Between a robot's tool reducer and the motor above it goes a part that centres one on the other and closes the gear room. Heights are from the reducer's flange face. The reducer has a 200 mm flange with twelve M8 screws on 184 mm, which run on into the wrist housing, and a 140 mm body that stands 14 mm up. Its spur gears sweep 112 mm at their pitch circles, up to 24 mm high. The motor sits at 52 mm, with a 110 mm pilot and four M8 on 145 mm. The housing's bore is 166 mm, from 10 mm up. Grease comes in from the side at 21 mm. Seen from the motor and counted anticlockwise from one of the flange's screws, the grease inlet is at 345° and the motor's screws are at 45° and every 90° on. Pilot plays are 0.03 mm at the reducer and 0.02 mm at the motor, and the pinion may run 0.03 mm off centre. Peak torque is 600 N m; 400 a year.

Everything that matters here is round and on one axis, so the part is turned from 6061-T6 aluminium. The bore steps down from 140 mm for the reducer to 120 mm round the gears and 110 mm for the motor. All three can be cut from the reducer's side in one holding. Only the pilots' plays then count, and they put the pinion (0.03 + 0.02) / 2 = 0.025 mm off centre at most.

The 120 mm room clears the gears' pitch circles by 4 mm at the side, which leaves 3 mm beside teeth of module 1, and the gears by 2 mm above. A 200 mm flange, 10 mm thick, is clamped between reducer and housing by the reducer's own twelve screws. These carry the torque, so the cover needs no screws of its own.

The barrel is 165.85 mm outside, an easy fit in the housing. Its wall has room for the motor's four M8 threads. An M10x1 plug hole and a 5 mm way lead grease in beside the gears.

The model, in CadQuery:

```python
"""Wrist cover, drawn upside down: a height h above the reducer's flange face is at z = -44 - h, so the motor's face is at z = -96."""

import math
import cadquery as cq

LEAD_IN = 0.5
PITCH = {3: 0.5, 4: 0.7, 5: 0.8, 6: 1, 8: 1.25, 10: 1.5, 12: 1.75, 16: 2, 20: 2.5, 24: 3}
CLEAR = {3: 3.4, 4: 4.5, 5: 5.5, 6: 6.6, 8: 9, 10: 11, 12: 13.5, 16: 17.5, 24: 25}
WIDE_SLIP = 0.15

MOTOR_PILOT, MOTOR_PCD, MOTOR_SCREW = 110, 145, 8
GEAR_BODY, GEAR_FLANGE, GEAR_FLANGE_TO, GEAR_CASE_TOP = 140, 200, 44, 58
GEAR_PCD, GEAR_SCREWS, GEAR_SCREW = 184, 12, 8
GREASE_IN = (345, 65)
GREASE_WAY_D = 5
WRIST_COVER_T, WRIST_COVER_D, WRIST_COVER_FLOOR, WRIST_COVER_SEAT = 10, 166, 70, 96


def spin(profile):
    """Revolves a profile of (radius, z) about Z."""
    return cq.Workplane("XZ").polyline(profile).close().revolve(360, (0, 0, 0), (0, 1, 0))


def drill(d, depth):
    """The room of a drilled hole with its point, down from the origin."""
    r = d / 2
    return spin([(0, 0), (r, 0), (r, -depth), (0, -depth - 0.6 * r)])


def tap(d, depth, pitch):
    """The room of a thread and of the drilled hole under it, down from the origin."""
    core = round(d - pitch + 0.01, 1)
    drilled = depth + math.ceil(2 * pitch)
    return spin([
        (0, 0), (d / 2, 0), (d / 2, -depth), (core / 2, -depth),
        (core / 2, -drilled), (0, -drilled - 0.3 * core),
    ])


c = LEAD_IN
bottom, top = -WRIST_COVER_SEAT, -GEAR_FLANGE_TO
under_flange = top - WRIST_COVER_T
floor = -WRIST_COVER_FLOOR
step = -GEAR_CASE_TOP - 1
body_r = (WRIST_COVER_D - WIDE_SLIP) / 2
flange_r = GEAR_FLANGE / 2
pilot_r, room_r, case_r = MOTOR_PILOT / 2, 120 / 2, GEAR_BODY / 2

outside = [
    (body_r - c, bottom), (body_r, bottom + c), (body_r, under_flange),
    (flange_r - c, under_flange), (flange_r, under_flange + c),
    (flange_r, top - c), (flange_r - c, top),
]
inside = [
    (pilot_r + c, bottom), (pilot_r, bottom + c), (pilot_r, floor - c), (pilot_r + c, floor),
    (room_r, floor), (room_r, step - c), (room_r + c, step),
    (case_r, step), (case_r, top - c), (case_r + c, top),
]
cover = spin(outside + inside[::-1])

# motor screws
motor_tap = tap(MOTOR_SCREW, 15, PITCH[MOTOR_SCREW]).val()
motor_screws = (
    cq.Workplane(cq.Plane(origin=(0, 0, bottom), xDir=(1, 0, 0), normal=(0, 0, -1)))
    .polarArray(MOTOR_PCD / 2, 45, 360, 4)
    .eachpoint(lambda loc: motor_tap.moved(loc), True)
)
cover = cover.cut(motor_screws)

# case screws
case_screws = (
    cq.Workplane("XY", origin=(0, 0, top))
    .polarArray(GEAR_PCD / 2, 0, 360, GEAR_SCREWS)
    .circle(CLEAR[GEAR_SCREW] / 2)
    .extrude(-(WRIST_COVER_T + 1))
)
cover = cover.cut(case_screws)

# grease plug and grease way
angle = math.radians(180 - GREASE_IN[0])
way = (math.cos(angle), math.sin(angle), 0)
inlet = cq.Plane(
    origin=(WRIST_COVER_D / 2 * way[0], WRIST_COVER_D / 2 * way[1], -GREASE_IN[1]),
    xDir=(0, 0, 1),
    normal=way,
)
for tool in (tap(10, 9, 1), drill(GREASE_WAY_D, 24)):
    cover = cover.cut(cq.Workplane(obj=tool.val().moved(inlet.location)))

result = cover
```
